Two gripper fingers must always close by the same amount, so that a casting ends up in the middle. Each finger carries a toothed rack, and your gear links the two. We need 500 a year, one in each gripper.

The racks are module 1 with a 20° pressure angle. Their pitch lines run 9 mm above and 9 mm below the gear's axis. The gear turns on the 8 mm shoulder of a fixed screw. Measured from the face of the post that holds the screw, the racks lie between 1 and 13 mm, and the screw's head begins at 12 mm.

Each finger travels 25 mm at up to 100 mm/s. If one finger takes the pull of both cylinders, a rack loads the gear with 686 N. The gripper works in dust and oil mist, and nobody will grease this spot often.

Pitch lines 18 mm apart at module 1 give 18 teeth, just enough to avoid weak, undercut roots. The outside is 20 mm.

Between post and screw head there is 12 mm. I make the gear 11.8 mm wide, so it turns freely with 0.2 mm of end play and still covers nearly 11 mm of the racks. At 686 N a tooth root then sees about 200 MPa. That suits case-hardened 16MnCr5, which also gives flanks that wear slowly with little grease.

The bore runs straight on the screw's shoulder. Both racks push the gear the same way, so the bore carries 1,372 N, about 15 MPa over its area. The gear only swings through some 160°, so a bush isn't needed, and it would thin the 3.75 mm between bore and tooth roots.

It has no hub or keyway. It is a plain disc, turned, hobbed, hardened and then ground.

The part in CadQuery (millimetres):

```python
"""Grip pinion."""

import math
import cadquery as cq

BACKLASH = 0.14
MODULE, TEETH, LENGTH = 1, 18, 11.8  # it meshes with a rack on each finger, so that both close toward the middle
PINION_SCREW = (8, 30, 6, 11)  # ISO 7379: shoulder and its length, thread and its length
PITCH = MODULE * TEETH / 2


def sin(angle):
    return math.sin(math.radians(angle))


def cos(angle):
    return math.cos(math.radians(angle))


def tan(angle):
    return math.tan(math.radians(angle))


def half_gap(radius):
    """Half the angle between two involute teeth of 20 degrees, at a radius."""
    pressure = math.acos(min(PITCH * cos(20) / radius, 1))
    return math.degrees((math.pi * MODULE / 2 + BACKLASH) / (2 * PITCH) - tan(20) + math.radians(20) + math.tan(pressure) - pressure)


def spur_gaps():
    """The gaps between the teeth; a tooth stands on x."""
    root = PITCH - 1.25 * MODULE
    radii = [root, max(PITCH * cos(20), root + 0.3), PITCH + 0.1 * MODULE, PITCH + 1.05 * MODULE]
    left, right = [[(r * cos(half_gap(r)), side * r * sin(half_gap(r))) for r in radii] for side in (1, -1)]
    gap = (
        cq.Workplane("XY", origin=(0, 0, -1))
        .moveTo(*left[1])
        .lineTo(*left[0])
        .lineTo(*right[0])
        .lineTo(*right[1])
        .threePointArc(right[2], right[3])
        .lineTo(PITCH + 2 * MODULE, 0)
        .lineTo(*left[3])
        .threePointArc(left[2], left[1])
        .close()
        .extrude(LENGTH + 2)
        .val()
    )
    return cq.Workplane("XY").polarArray(0, 180 / TEETH, 360, TEETH).eachpoint(lambda place: gap.moved(place))


pinion = (
    cq.Workplane("XY")
    .circle(MODULE * (TEETH + 2) / 2)
    .extrude(LENGTH)
    .faces("|Z")
    .edges()
    .chamfer(0.5)
    .faces(">Z")
    .workplane()
    .hole(PINION_SCREW[0])
    .cut(spur_gaps())
)

result = pinion
```
